The oil room behind a fan's sleeve bearing has to be closed for life, and should hold as much spare oil as it can. Seen from the fan's outlet face, the mouth is a 9.0 mm bore from 0.9 to 3.2 mm deep, followed by an 8.4 mm chamber that ends at 5 mm in a ledge with a 6.6 mm opening; a label covers the mouth at 0.3 mm. The 3 mm shaft turns with its tip at 3.5 mm and a 5.5 mm washer on it at 5.1 mm, neither of which may be touched. Room temperature is 5 to 40 °C, and 200,000 plugs are needed a year.

Sealing against oil without glue calls for an oil-proof rubber, so I press the plug in NBR. It is a cup, because its hollow then stores the oil: 6.2 mm across and 3.4 mm deep, about 0.09 ml once the shaft's tip is taken off.

Only one bead seals. It is 9.5 mm across in the 9.0 mm bore, so it is squeezed by 0.25 mm a side, and the hollow behind it lets the wall give way inwards. The rest of the body is at most 8.8 mm across and slides in freely.

A 7.8 mm skirt stops against the ledge and sets the depth. The 1 mm floor then starts at 0.6 mm, clear of the label, and leaves 1.9 mm to the shaft's tip.

CAD program (FreeCAD, mm):

```python
"""Oil plug. A cup that stores oil. Only its bead is squeezed, where the wall can give way inward; its skirt stops under the ledge.
z = 0 is the outside of its floor, 0.6 mm in from the fan's outlet face; +z points to the ledge."""

import FreeCAD as App
import Part
from FreeCAD import Vector

LEDGE_T = 1
SLEEVE_Z = 6
LEDGE_Z = SLEEVE_Z - LEDGE_T
PLUG_SEAT_D, PLUG_Z, PLUG_H, PLUG_FLOOR, PLUG_BORE, BEAD_D, BEAD_Z = 9, 0.6, 2.4, 1, 6.2, 9.5, 1.3
SKIRT_D, SKIRT_TOP = 7.8, LEDGE_Z - PLUG_Z


def revolved(*points):
    """The solid that an outline of (radius, z) points sweeps about Z."""
    outline = [Vector(x, 0, z) for x, z in points]
    face = Part.Face(Part.makePolygon(outline + outline[:1]))
    return face.revolve(Vector(0, 0, 0), Vector(0, 0, 1), 360)


r, bead = PLUG_SEAT_D / 2 - 0.1, BEAD_D / 2

result = revolved((0, 0), (r - 0.1, 0), (r, PLUG_FLOOR), (bead, BEAD_Z), (bead, PLUG_H - 0.6), (r, PLUG_H), (SKIRT_D / 2 + 0.1, PLUG_H),
                  (SKIRT_D / 2, SKIRT_TOP), (PLUG_BORE / 2, SKIRT_TOP), (PLUG_BORE / 2 - 0.1, PLUG_FLOOR), (0, PLUG_FLOOR))
Part.show(result)
```
